A smooth belt roller turns on two 6204 ball bearings on a standing 20 mm axle. The axle's ends lie in two welded steel side plates, in slots 20.2 mm wide and open downward, with an M20 x 1.5 nut outside each. We need the piece that fills the space between bearing and side plate, once on each side.

From the roller's middle, the bearings' outer faces are at 38 mm and the plates' inner faces at 90 mm, nominally. Welding may bring the plates up to 0.5 mm closer together in all. The bearing's inner ring is 28.6 mm across; everything outside that turns.

The nuts pull the plates inward and clamp the inner rings through this piece; allow 15 kN. It does not rotate. There are two rollers per machine, so 48 pieces a year, in a dusty hall.

It is a plain distance sleeve, turned from S235 bar, and its length is the one size that needs thought. Two sleeves and the 76 mm over the bearings must still fit when the plates stand 0.5 mm close: (180 - 0.5 - 76) / 2 = 51.75 mm. If the plates are wider apart, the nuts draw them in onto the sleeves.

The outside is 27 mm, so the end bears on the 28.6 mm inner ring and can't rub on the seal or the turning ring. The bore is 20.2 mm and slides freely over the axle.

Both ends have 0.5 mm chamfers inside and out. That leaves a ring from 21.2 to 26 mm, 178 mm², and 15 kN on it gives 84 MPa. Over the plate's slot a third of the ring has no support, so it sees about 125 MPa there, which mild steel still carries. Both ends are alike, so it can't be fitted the wrong way round.

The model, in build123d:

```python
"""Idler sleeve. z = 0 is its end on the bearing, 38 mm from the roller's middle, and z points to the side plate."""

from build123d import *

COLUMN_W = 180
IDLER_W = 76
BEARING_BORE = 20
AXLE_COLLAR = 27
IDLER_PLAY = 0.5


def outline(points, radius=0):
    """A closed outline with rounded corners, as a sketch."""
    turning = sum(a[0] * b[1] - a[1] * b[0] for a, b in zip(points, [*points[1:], points[0]]))
    with BuildSketch(mode=Mode.PRIVATE) as sketch:
        Polygon(*(points if turning > 0 else points[::-1]), align=None)
        if radius:
            fillet(sketch.vertices(), radius)
    return sketch.sketch


def turned(profile):
    """A half section (d, z), for revolving about z."""
    return Plane.XZ * outline([(d / 2, z) for d, z in profile])


def sleeve_profile(bore, d, length, edge=0.5):
    return [(bore + 2 * edge, 0), (d - 2 * edge, 0), (d, edge), (d, length - edge), (d - 2 * edge, length), (bore + 2 * edge, length), (bore, length - edge), (bore, edge)]


IDLER_SLEEVE = (BEARING_BORE + 0.2, AXLE_COLLAR, (COLUMN_W - IDLER_PLAY - IDLER_W) / 2)
sizes = IDLER_SLEEVE

with BuildPart() as part:
    revolve(turned(sleeve_profile(*sizes)), Axis.Z)

result = part.part
```
